On the right of a small aircraft's nose this part guards a 20 mm wide camera and ties floor to roof; 800 a year. With x forward from the aircraft's middle and z up from the ground, the floor's top is at z 5 and ends at x 50.6, the roof lies at z 28 to 30 and ends at x 40.8, a post's top stands at (24, z 26), and M2 screws come down through the roof at x 24, into the post, and at x 38.2, and up through the floor at x 47.2, all at y -12.5. The camera turns about (38.3, z 15.9), from level to 40° up, its front 22.4 mm high and 17 mm ahead of that axis, with a 1.4 mm soft liner on its flank, to be squeezed by 0.1 mm; its 3.8 mm screw heads reach y -12.5 and sweep 40° at 8 mm radius, from straight above rearward and from straight below forward; a propeller passes at y -18.7, and a nose hit puts about 37 N on this side.

Thin struts with M2 threads in them want a strong alloy, so I mill this from 7075 plate, 4 mm thick, between y -10.5 and -14.5. That stays 4.2 mm inside the propeller.

A rail 2 mm thick runs back under the roof and is clamped on the post. The x 38.2 thread has only that 2 mm, five turns, which is the main reason for 7075. The floor screw gets 3.5 mm.

The front strut, about 7.5 × 4 mm, runs from above the roof's edge to below the floor's top, so metal and not a plate's edge meets the obstacle. It must also meet it before the camera does: the strut's front edge leans back 20° and passes 20.5 mm from the tilt axis, which puts it 0.7 mm ahead of the camera at the worst tilt. A 3 mm strut close round the liner would have that edge 5 mm further back, and the camera's front would stand 1.2 mm proud of it at 20° of tilt, and 4 mm when level or at 40°. The extra width costs 1.3 g and some view: seen from the middle of the camera's front, the strut hides what lies more than about 65° to the right. Two windows lighten the side, and the upper one can hold a key on the liner. A pocket 0.8 mm deep inside seats the liner with its 0.1 mm squeeze. With the outside recessed 1.9 mm, 1.3 mm of wall remains there. Curved reliefs 4.1 mm wide clear the screw heads. Window corners of 0.8 mm radius suit a 1.5 mm cutter.

CAD program (build123d, mm):

```python
"""Right cage side."""

import functools
import math
from build123d import *

BOTTOM_T = 2
TOP_T = 2
BAY_H = 23
BOTTOM_Z = 3
DECK_Z = BOTTOM_Z + BOTTOM_T
TOP_Z = DECK_Z + BAY_H
ROOF_Z = TOP_Z + TOP_T
M2 = 2
M2_CLEAR = 2.2
FRONT_POST = (24, 12.5)
NOSE_SCREW_X = 38.2
CAGE_SCREW_X = 47.2
CAGE_IN, CAGE_T, CAGE_CHAMFER = 10.5, 4, 0.25
CAGE_OUT = CAGE_IN + CAGE_T
RAIL_T = 2
RAIL_Z = TOP_Z - RAIL_T
# The front edge stays ahead of the camera at every tilt
CAGE_EDGE = [(20.6, TOP_Z, 0.4), (41.6, TOP_Z, 0.8), (41.6, ROOF_Z + 0.2, 0.4), (54.9, ROOF_Z + 0.2), (62.8, 8.8), (54, 3.8),
             (51.9, 3.8, 0.3), (51.1, DECK_Z, 0.8), (38.8, DECK_Z), (26.6, RAIL_Z, 0.8), (21.8, RAIL_Z, 0.5)]
CAGE_UPPER = [(29.2, RAIL_Z), (40.4, RAIL_Z), (40.4, 24), (49.3, 24), (53.1, 12.6), (37.2, 12.6), (35.4, 17.4)]
CAGE_LOWER = [(37.6, 11.3), (45.4, 11.3), (46.3, 10.3), (53.4, 10.3), (53.4, 8.5), (46, 8.5), (43.9, 6.8), (40.1, 6.8)]
CAGE_RECESS = [(29.2, RAIL_Z), (48.6, RAIL_Z), (54.4, 8.5), (46, 8.5), (43.9, 6.8), (40.1, 6.8), (35.4, 17.4)]
RECESS_Y = 12.6
INSERT_SEAT = [(24, RAIL_Z), (48.8, RAIL_Z), (54.3, 9.4), (46.1, 9.4), (44.7, DECK_Z), (44.7, 2), (24, 2)]
INSERT_T = 1.4
INSERT_SQUEEZE = 0.1  # of the soft insert, all round its key and against its seat
CAMERA_X = 38.3
CAMERA_Z = 15.9
TILT_MAX = 40
CAMERA_W = 20
CAMERA_SCREW_R = 8
CAMERA_HEAD_D, CAMERA_HEAD_H = 3.8, 1.3
CAMERA_SHOULDER_L = 1.2
INSERT_Y = CAMERA_W / 2 + INSERT_T
SEAT_Y, HEAD_Y = INSERT_Y - INSERT_SQUEEZE, CAMERA_W / 2 + CAMERA_SHOULDER_L
HEAD_ROOM_Y, HEAD_ROOM_W = HEAD_Y + CAMERA_HEAD_H + 0.4, CAMERA_HEAD_D + 0.3
LOW = (Align.CENTER, Align.CENTER, Align.MIN)
HIGH = (Align.CENTER, Align.CENTER, Align.MAX)


def outline(points, radius=0.0):
    """A face through (x, y) corners, each rounded by radius or by a third value of its own."""
    corners, ends, edges = [Vector(p[0], p[1]) for p in points], [], []
    for k, here in enumerate(corners):
        back, on = corners[k - 1] - here, corners[(k + 1) % len(corners)] - here
        half = math.radians(back.get_angle(on)) / 2
        wanted = points[k][2] if len(points[k]) > 2 else radius
        if not wanted or half > math.radians(89):
            ends.append((here, here))
            continue
        run = min(wanted / math.tan(half), 0.48 * back.length, 0.48 * on.length)
        sag = run * math.tan(half) * (1 / math.sin(half) - 1)
        back, on = back.normalized(), on.normalized()
        ends.append((here + back * run, here + on * run))
        edges.append(Edge.make_three_point_arc(ends[-1][0], here + (back + on).normalized() * sag, ends[-1][1]))
    edges += [Edge.make_line(ends[k - 1][1], ends[k][0]) for k in range(len(ends))]
    face = Face(Wire.combine(edges)[0])
    return face if face.normal_at().Z > 0 else -face


def flank(y):
    """The upright plane at y, sketched in (x, z); it extrudes toward -y."""
    return Plane.XZ.offset(-y)


def tilt_arcs(width):
    """The two curved slots that the camera's screws sweep."""
    with BuildSketch() as arcs:
        for start in (90, 270):
            with BuildLine(mode=Mode.PRIVATE):
                way = CenterArc((CAMERA_X, CAMERA_Z), CAMERA_SCREW_R, start, TILT_MAX)
            SlotArc(way, width)
    return arcs.sketch


@functools.cache
def make_left_cage_side():
    with BuildPart() as cage:
        with BuildSketch(flank(CAGE_OUT)):
            add(outline(CAGE_EDGE, 1))
        extrude(amount=CAGE_T)
        chamfer(cage.edges().group_by(Axis.Y)[-1], CAGE_CHAMFER)
        with BuildSketch(flank(CAGE_OUT)):
            add([outline(CAGE_UPPER, 0.8), outline(CAGE_LOWER, 0.8)])
        extrude(amount=CAGE_T, mode=Mode.SUBTRACT)
        with BuildSketch(flank(CAGE_OUT)):
            add(outline(CAGE_RECESS, 0.8))
        extrude(amount=CAGE_OUT - RECESS_Y, mode=Mode.SUBTRACT)
        with BuildSketch(flank(SEAT_Y)):  # seat for the insert
            add(outline(INSERT_SEAT, 0.8))
        extrude(amount=INSERT_T, mode=Mode.SUBTRACT)
        with BuildSketch(flank(HEAD_ROOM_Y)):  # room for the camera's screw heads
            add(tilt_arcs(HEAD_ROOM_W))
        extrude(amount=CAGE_T, mode=Mode.SUBTRACT)
        with Locations((*FRONT_POST, TOP_Z)):
            Cylinder(M2_CLEAR / 2, RAIL_T, align=HIGH, mode=Mode.SUBTRACT)
        with Locations((NOSE_SCREW_X, FRONT_POST[1], TOP_Z)):
            Cylinder(M2 / 2, RAIL_T, align=HIGH, mode=Mode.SUBTRACT)
        with Locations((CAGE_SCREW_X, FRONT_POST[1], DECK_Z)):
            Cylinder(M2 / 2, CAGE_LOWER[4][1] - DECK_Z, align=LOW, mode=Mode.SUBTRACT)
    return cage.part


result = mirror(make_left_cage_side(), Plane.XZ)
```
